At the inner end of each folding rotor arm, this part joins a 50 mm tube to a vertical 12 mm hinge pin in a fork whose faces are 62.2 mm apart. From the pin's axis at mid-height, the tube's axis lies 14 mm to one side; on that side a stop wall stands 44 mm off, ending 45 mm out, and a 43 mm high lock lever turns on 8 mm pins 62 mm out and 61 mm across. The rotor lifts 334 N at 701 mm, 500 N in proof; a flat 7 × 16 mm cable and an 8 mm hose enter from behind and must survive a 128° fold. It works either way up, outdoors in spray, and 8,000 are needed a year.

At 8,000 a year a ribbed, hollow, highly loaded shape suits die-cast A380, machined only at its fits and holes, and powder-coated. It is symmetrical about mid-height, so one casting serves every corner.

The 234 N·m at the pin becomes a couple between two flanged bushes in 14 mm bores. Pads milled 60 mm apart carry their 1 mm flanges and leave 0.1 mm of play at each fork face.

The tube is bonded into a 50.1 mm bore, 98 mm deep, with two rivets as a back-up. A 55 mm sleeve carries the bore 40 mm beyond the block. The flat side at 44 mm meets the stop, and lugs above and below the lever hold its pins.

The tail is open, 37 mm high, round a curved wall of 18 mm radius, which is there so that cable and hose bend round it and not over an edge. The cheeks above and below are rounded to 18 mm too, and stand at least 1.5 mm out beyond that wall. With a 16 mm round about the pin, the tail's slanting rear edge would cut up to 1.2 mm off the wall: this would leave a 10 mm flat with a 21° ridge under cable and hose, and 1.6 mm of metal instead of 2.8 mm.

CAD program (CadQuery, mm):

```python
"""Arm root. From the hinge pin's axis at mid-height, u (x) runs out along the arm and v (y) to the side to which it folds; tube, stop and lever lie at -v."""

import math
import cadquery as cq

DRAFT = 1
WALL = 4  # left of the tail's cheeks under their pockets
LEAD_IN = 0.5
CAST_WALL = 3.5
CAST_FLOOR = 2.8
CAST_R = 1.2
POCKET_DRAFT = 2
TUBE_D = 50
TUBE_V = -14
TUBE_FROM = 20
ROOT_H, ROOT_W = 58, 60
ROOT_FROM, ROOT_TO = 6, 78
ROOT_FOLD_V, ROOT_SEAT_V = TUBE_V + ROOT_W / 2, TUBE_V - ROOT_W / 2
ROOT_GAP, ROOT_WAY_D = 37, 44  # between the cheeks of the tail, and the cables' way behind the tube
SOCKET_D = TUBE_D + 0.1
SLEEVE_D, SLEEVE_TO = 55, 118
RIVET_U, RIVET_ANGLE, RIVET_HOLE = 98, 35, 4.1
PIN_D = 8
BUSH_D = 14
PAD_D = 22
PAD_Z = 30
GUIDE_R, GUIDE_AT = 18, (2, -2)  # the wall round which cable and hose bend when the arm is folded
LEVER_AT = (62, -61)  # u, v on the root
LEVER_H = 43
LUG_R = 9
SEAT_U = 45


def sin(degrees):
    return math.sin(math.radians(degrees))


def cos(degrees):
    return math.cos(math.radians(degrees))


def tan(degrees):
    return math.tan(math.radians(degrees))


def box_points(x0, x1, y0, y1):
    return [(x0, y0), (x1, y0), (x1, y1), (x0, y1)]


def inset(points, by):
    """The anticlockwise polygon with every side moved inward."""
    out = []
    for a, b, c in zip([points[-1], *points], points, [*points[1:], points[0]]):
        p = (cq.Vector(*b) - cq.Vector(*a)).normalized()
        q = (cq.Vector(*c) - cq.Vector(*b)).normalized()
        shift = by / (1 + p.dot(q))
        out.append((b[0] - (p.y + q.y) * shift, b[1] + (p.x + q.x) * shift))
    return out


def outline(points, radius, rounded=None):
    """A polygon as a wire, its corners (or only the first few) rounded."""
    wire = cq.Wire.makePolygon([cq.Vector(*p) for p in points], close=True)
    vertices = [min(wire.Vertices(), key=lambda v: (v.Center() - cq.Vector(*p)).Length) for p in points[:rounded]]
    return wire.fillet2D(radius, vertices)


def prism(points, start, end, draft, radius=CAST_R, rounded=None, plane="XY"):
    """A prism on an anticlockwise polygon, from start to end along the plane's normal; it narrows by the draft on the way."""
    by = abs(end - start) * tan(draft)
    foot = outline(points, radius, rounded)
    far = outline(inset(points, by), radius - by, rounded).moved(cq.Location(cq.Vector(0, 0, end - start)))
    place = cq.Plane.named(plane).location * cq.Location(cq.Vector(0, 0, start))
    return cq.Solid.makeLoft([foot, far], True).moved(place)


def along(d, u0, u1):
    """A cylinder on the tube's axis."""
    return cq.Solid.makeCylinder(d / 2, u1 - u0, cq.Vector(u0, TUBE_V, 0), cq.Vector(1, 0, 0))


def lead_in(d, mouth, inward):
    """The chamfer at the mouth of a bore."""
    return cq.Solid.makeCone(d / 2 + LEAD_IN, d / 2 - 1, LEAD_IN + 1, cq.Vector(*mouth), cq.Vector(*inward))


ROOT_SIDE = [(-60, -ROOT_H / 2), (ROOT_TO - 0.5, -ROOT_H / 2), (ROOT_TO, 0), (ROOT_TO - 0.5, ROOT_H / 2), (-60, ROOT_H / 2)]
SEAT_CORNER = (GUIDE_R * cos(206), ROOT_FOLD_V - GUIDE_R + GUIDE_R * sin(206))  # where the tail's round ends; it and the edge beyond stay outside the cable's guide


def root_rooms():
    """The rooms of the arm root that open sideways."""
    back, (guide_u, guide_v), hub = TUBE_FROM - CAST_WALL, GUIDE_AT, GUIDE_R - CAST_FLOOR
    rooms = [along(SOCKET_D, TUBE_FROM, SLEEVE_TO + 40), lead_in(SOCKET_D, (SLEEVE_TO, TUBE_V, 0), (-1, 0, 0))]
    for face, way, top in ((ROOT_FOLD_V, 1, 26), (ROOT_SEAT_V, -1, 20.5)):
        pockets = cq.Workplane()
        for u0, u1 in ((20, 36.5), (38.5, 55.5), (57.5, 75)):
            for z0, z1 in ((-top if u0 > 30 else -26, -12), (12, top if u0 > 30 else 26), (-10, -1), (1, 10)):
                pockets = pockets.union(prism(box_points(u0, u1, z0, z1), -face, -TUBE_V - way * 10, POCKET_DRAFT, plane="XZ"))
        rooms.append(pockets.cut(along(SLEEVE_D - 0.2, 0, 100)))
    # The tail is open on both sides of the cable's guide, which is a quarter round
    tail = box_points(-60, back, -ROOT_GAP / 2, ROOT_GAP / 2)
    guide = (
        cq.Workplane()
        .center(*GUIDE_AT)
        .circle(GUIDE_R)
        .extrude(ROOT_H / 2, both=True)
        .union(
            cq.Workplane()
            .polyline([GUIDE_AT, (guide_u, guide_v - GUIDE_R), (guide_u + 6, guide_v - GUIDE_R + 0.6), (back + 2, guide_v - GUIDE_R + 5), (back + 2, guide_v)])
            .close()
            .extrude(ROOT_H / 2, both=True)
        )
    )
    outer = cq.Workplane(obj=prism(tail, -guide_v, 70, -DRAFT, 2, plane="XZ")).cut(guide)
    inner = (
        cq.Workplane()
        .moveTo(guide_u, guide_v - hub)
        .lineTo(guide_u + 6, guide_v - hub + 0.6)
        .lineTo(back - 0.5, guide_v - hub + 4.5)
        .lineTo(back, 40)
        .lineTo(-60, 40)
        .lineTo(-60, guide_v)
        .lineTo(guide_u - hub, guide_v)
        .threePointArc((guide_u - hub * cos(45), guide_v - hub * sin(45)), (guide_u, guide_v - hub))
        .close()
        .extrude(ROOT_H / 2, both=True)
        .intersect(cq.Workplane(obj=prism(tail, -guide_v + hub, -40, -DRAFT, 2, plane="XZ")))
    )
    way_in = cq.Workplane(
        obj=cq.Solid.makeCone(ROOT_WAY_D / 2, (ROOT_WAY_D + 0.3) / 2, TUBE_FROM - back + 1, cq.Vector(back - 1, TUBE_V, 0), cq.Vector(1, 0, 0))
    ).cut(cq.Workplane().polyline(box_points(0, TUBE_FROM, guide_v - GUIDE_R + 3, 40)).close().extrude(ROOT_H, both=True))
    return [*rooms, way_in, inner, outer]


def root_body():
    """The root's block; its front face is drafted from the middle."""
    return (
        cq.Workplane()
        .moveTo(0, ROOT_FOLD_V)
        .lineTo(ROOT_TO + 1, ROOT_FOLD_V)
        .lineTo(ROOT_TO + 1, ROOT_SEAT_V)
        .lineTo(ROOT_FROM, ROOT_SEAT_V)
        .lineTo(*SEAT_CORNER)
        .threePointArc((GUIDE_R * cos(148), ROOT_FOLD_V - GUIDE_R + GUIDE_R * sin(148)), (0, ROOT_FOLD_V))
        .close()
        .extrude(ROOT_H / 2, both=True)
        .intersect(cq.Workplane("XZ").polyline(ROOT_SIDE).close().extrude(80, both=True))
    )


def make_arm_root():
    top, (lever_u, lever_v) = ROOT_H / 2, LEVER_AT
    lug = [(SEAT_U + 4, ROOT_SEAT_V + 2), (lever_u - LUG_R, lever_v - 4), (lever_u - 4, lever_v - LUG_R), (lever_u + 4, lever_v - LUG_R), (lever_u + LUG_R, lever_v - 4), (ROOT_TO - 3, ROOT_SEAT_V + 2)]
    root = root_body().union(along(SLEEVE_D, ROOT_TO - 2, SLEEVE_TO))
    for side in (1, -1):
        root = root.union(prism(lug, side * (LEVER_H / 2 + 0.2), side * top, DRAFT, 1.5))
        root = root.union(cq.Solid.makeCone(PAD_D / 2, PAD_D / 2 - tan(5) * (PAD_Z - top), PAD_Z - top, cq.Vector(0, 0, side * top), cq.Vector(0, 0, side)))
    root = root.cut(
        cq.Workplane("YZ")
        .workplane(offset=SEAT_U)
        .polyline([(ROOT_SEAT_V, -21.9), (ROOT_SEAT_V, 21.9), (-80, 22.5), (-80, -22.5)])
        .close()
        .extrude(ROOT_TO - SEAT_U)
    )
    for room in root_rooms():
        root = root.cut(room)
    for side in (1, -1):
        root = root.cut(prism([(16.5, -14), (-7, -14), (7.5, -41), (16.5, -41)], side * top, side * (ROOT_GAP / 2 + WALL), POCKET_DRAFT))
        root = root.cut(prism(box_points(38.5, 75, ROOT_SEAT_V + 2.5, -26), side * top, side * (top - 4.5), POCKET_DRAFT))
        # only the two corners at the seat have room for a radius
        root = root.cut(prism([(72, ROOT_SEAT_V - 1), (52.4, ROOT_SEAT_V - 1), (55.6, -56), (58, -54), (66, -54), (69.4, -56)], side * top, side * (top - 3), POCKET_DRAFT, rounded=2))
        for at, d, face in (((0, 0), BUSH_D, PAD_Z), (LEVER_AT, PIN_D, top)):
            mouth, inward = (*at, side * face), (0, 0, -side)
            root = root.cut(cq.Solid.makeCylinder(d / 2, face - (ROOT_GAP / 2 - 1), cq.Vector(*mouth), cq.Vector(*inward)))
            root = root.cut(lead_in(d, mouth, inward))
    for side in (1, -1):
        way = cq.Vector(0, -cos(RIVET_ANGLE), side * sin(RIVET_ANGLE))
        root = root.cut(cq.Solid.makeCylinder(RIVET_HOLE / 2, 6, cq.Vector(RIVET_U, TUBE_V, 0) + way * (SLEEVE_D / 2 - 5), way))
    return root


result = make_arm_root()
```
